Eight electric leads run from a junction block on the rear wall of a machine bed to the hydraulic valves behind it. They need something to be tied to on the way.

- Leads: 5 mm thick, 0.25 to 0.6 m long, together under 1 kg.
- Tie points: 135 and 265 mm out from the wall, above the middle of the junction block. The bundle hangs below and is up to 17 mm thick.
- Room in height: from the block's top edge to an oil pipe 31 mm above it.
- The valve manifold's near end is 78 mm to one side of the block's middle.
- Oil mist, scale and dust; the place is hard to reach once the valves are in.
- One per machine, 60 machines a year.

A plain cantilever is enough here: a flat bar of 20 × 6 mm, 290 mm long, welded by its end to the bed's wall. It runs 25 mm past the outer tie point, so that the tie cannot slip off the end.

Lying flat, it takes only 6 mm of the 31 mm between junction block and pipe. The leads hang directly below, level with the block's upper sockets.

Their weight is small. With 10 N at the very tip the root sees 10 × 290/(20 × 6²/6) = 24 MPa, and the tip sinks about 1 mm.

S235 bar is sawn to length and needs no holes, since the ties go round it. It is welded on before the frame is annealed and painted, so the bar cannot work loose behind the valves.

The part in build123d (millimetres):

```python
"""Lead bar. Flat bar, welded to the bed's wall at the origin"""

from build123d import *

LEAD_BAR_W = 20
LEAD_BAR_T = 6
LEAD_BAR_L = 290


def both(size):
    return (-size / 2, size / 2)


def block(x, y, z, mode=Mode.ADD):
    with Locations((min(x), min(y), min(z))):
        Box(abs(x[1] - x[0]), abs(y[1] - y[0]), abs(z[1] - z[0]), align=Align.MIN, mode=mode)


with BuildPart() as p:
    block(both(LEAD_BAR_W), (0, LEAD_BAR_L), (0, LEAD_BAR_T))

result = p.part
```
